A thumb on the front of a bench centrifuge draws two bolts out of the lid; the shutting lid also pushes them in. Sizes in mm from the rotor axis (y back) and the bench (z).

- Openings in the case: 31.4 × 6.9 at z 19, its lower edge bowed down by 1, through a skirt of radius 81; two half-rounds, radius 4.65, flat side down, at x ±19.5, z 36.7, through an inner wall.
- That wall's inside is a cone of about 69 radius, and limits the outward travel.
- Between the bolts, at x 0, z 36, slides the plunger that lifts the lid. It is 9 wide and 5.4 high, and the yoke must clear it.
- The shut lid's inner face is at radius 72.7, and its sills are at z 36.6.
- Return spring: 6.4 outside, 0.55 wire, free length 22. It seats at y −65 and on a fixed wall at y −50, z 26.5, with a 3.3 guide hole.
- Travel 3, stopped by the fixed wall, under 50 N.
- The lid is pushed upward by up to 4 N and must not work loose.
- Make 30,000 a year.

Button and bolts always move together, so they are one injection moulding. Polycarbonate takes the knocks of the lid on the bolt tips.

A curved yoke, 2 mm thick, joins them and lies against the inner wall as the outward stop. All sections run along the stroke, so the part leaves the mould the way it slides. Stem, bolts and button have draft; the yoke's rim and the 2 mm bores in the bolts are drawn straight, and need 0.5° before the mould is cut.

The bolts reach radius 74.1 and so enter the lid by 1.4 mm; 3 mm of travel frees them with room to spare. Their tops slope at 25° from the vertical for the shutting lid. Their undersides slope at 10° from the horizontal, which helps them in over the sills, yet is shallow enough for friction to keep a lifted lid from driving them back. With the yoke on the inner wall they stand 0.2 mm above the sills' edges, so the lid keeps that much play.

A stem guides the inner end. Its shoulder meets the fixed wall after 3 mm and takes the thumb's 50 N. From spring seat to tip the stem is as long as the free spring, so the spring stays on during assembly. The button is hollowed from behind to avoid sink marks.

The part in build123d (millimetres):

```python
"""Release button."""

from functools import cache
from math import radians, tan
from build123d import *

WALL = 2.2
DRAFT = 0.6
DECK_FOOT, DECK_KNEE = (71.5, 25), (70.7, 50.5)
BOLT_X, BOLT_Z, BOLT_R, BOLT_TIP_R, BOLT_RAMP = 19.5, 36.7, 4.5, 74.1, 25
BOLT_LEAD = 0.35
BOLT_WEDGE = 10
BUTTON_W, BUTTON_H, BUTTON_Z, BUTTON_R, BUTTON_TRAVEL = 31, 6.4, 19, 83.3, 3
STEM_Z = 26.5
STEM_D = 3
STEM_SEAT_Y = -65
YOKE_Z = 14
CARRIER_Y = -50
BUTTON_SPRING = dict(wire=0.55, outer=6.4, active_coils=8, free_length=22, fitted_length=CARRIER_Y - STEM_SEAT_Y)
UP = (Align.CENTER, Align.CENTER, Align.MIN)


def outline(*corners):
    """A polygon; a third number rounds that corner."""
    with BuildSketch() as s:
        Polygon(*[c[:2] for c in corners], align=None)
        for x, y, radius in (c for c in corners if len(c) == 3):
            fillet(s.vertices().sort_by_distance((x, y, 0))[0], radius)
    return s.sketch


def spun(*corners):
    """An outline of (radius, height), revolved about Z."""
    with BuildPart() as p:
        with BuildSketch(Plane.XZ):
            add(outline(*corners))
        revolve(axis=Axis.Z)
    return p.part


def both(corners):
    """The right half of an outline, completed by its mirror image."""
    return [*corners, *[(-x, *rest) for x, *rest in reversed(corners)]]


def deck_r(z):
    """Outside radius of the case's inner wall at height z."""
    (r0, z0), (r1, z1) = DECK_FOOT, DECK_KNEE
    return r0 + (r1 - r0) * (z - z0) / (z1 - z0)


def bolt_section(grow):
    with BuildSketch() as s:
        with Locations((-BOLT_X, BOLT_Z), (BOLT_X, BOLT_Z)):
            Circle(BOLT_R + grow)
        split(bisect_by=Plane.XZ.offset(grow - BOLT_Z), keep=Keep.BOTTOM)
    return s.sketch


def button_section(grow):
    with BuildSketch() as s:
        with BuildLine():
            x, top, low = BUTTON_W / 2 + grow, BUTTON_Z + BUTTON_H / 2 + grow, BUTTON_Z - BUTTON_H / 2 - grow
            smile = ThreePointArc((-x, low + 1), (0, low), (x, low + 1))
            Polyline(smile @ 1, (x, top), (-x, top), smile @ 0)
        make_face()
        fillet(s.vertices(), 1.5 + grow)
    return s.sketch


def deck_cone(inset):
    return spun((0, -10), (deck_r(-10) - inset, -10), (deck_r(70) - inset, 70), (0, 70))


@cache
def make_release_button():
    """Button and both bolts on one curved yoke, which the spring holds against the case's inner wall."""
    with BuildPart() as yoke:
        with BuildSketch(Plane.XZ.offset(55)):
            add(outline(*both([(17.5, YOKE_Z, 2), (26, 33, 5), (26, 43, 2), (6.5, 43, 2), (6.5, 31.5, 1)])))
        extrude(amount=20)
        add(deck_cone(WALL), mode=Mode.INTERSECT)
    with BuildPart() as bolts:
        with BuildSketch(Plane.XZ.offset(60)):
            add(bolt_section(0.05))
        extrude(amount=16, taper=DRAFT)
        tip, wedge = BOLT_Z + BOLT_LEAD, BOLT_TIP_R - 1 / tan(radians(BOLT_WEDGE))  # the sloping underside helps the bolt in over the lid's sill, and stays 0.2 above the sill's edge
        add(spun((0, tip - 1), (wedge, tip - 1), (BOLT_TIP_R, tip), (BOLT_TIP_R - 5 * tan(radians(BOLT_RAMP)), tip + 5), (0, tip + 5)), mode=Mode.INTERSECT)
    with BuildPart() as button:
        with BuildSketch(Plane.XZ.offset(62)):
            add(button_section(0.15))
        extrude(amount=25, taper=DRAFT)
        Cylinder(BUTTON_R, 30, align=UP, mode=Mode.INTERSECT)
        fillet(button.faces().sort_by(Axis.Y)[0].edges(), 0.8)
    with BuildPart() as hollows:
        with BuildSketch(Plane.XZ.offset(60)):
            with Locations((-8.5, BUTTON_Z + 0.2), (8.5, BUTTON_Z + 0.2)):
                RectangleRounded(11, 3.2, 0.8)
            with Locations((0, BUTTON_Z)):
                Circle(1.6)
        extrude(amount=25, taper=DRAFT)
        Cylinder(BUTTON_R - 1.8, 30, align=UP, mode=Mode.INTERSECT)
    with BuildPart() as p:
        add([yoke.part, bolts.part, button.part])
        add([deck_cone(WALL + 2), hollows.part], mode=Mode.SUBTRACT)
        with Locations(*[Pos(x, -60, BOLT_Z + BOLT_R / 2) * Rot(90, 0, 0) for x in (-BOLT_X, BOLT_X)]):
            Cylinder(1, 8.5, align=UP, mode=Mode.SUBTRACT)
        with Locations(Pos(0, 0, STEM_Z) * Rot(-90, 0, 0)):  # spring seat, stop shoulder and guide stem
            stop, end = CARRIER_Y - BUTTON_TRAVEL, STEM_SEAT_Y + BUTTON_SPRING["free_length"]
            add(spun((0, -68), (3.5, -68), (3.4, STEM_SEAT_Y), (2.3, STEM_SEAT_Y), (2.15, stop), (STEM_D / 2, stop), (STEM_D / 2 - 0.1, end, 1), (0, end)))
    return p.part


result = make_release_button()
```
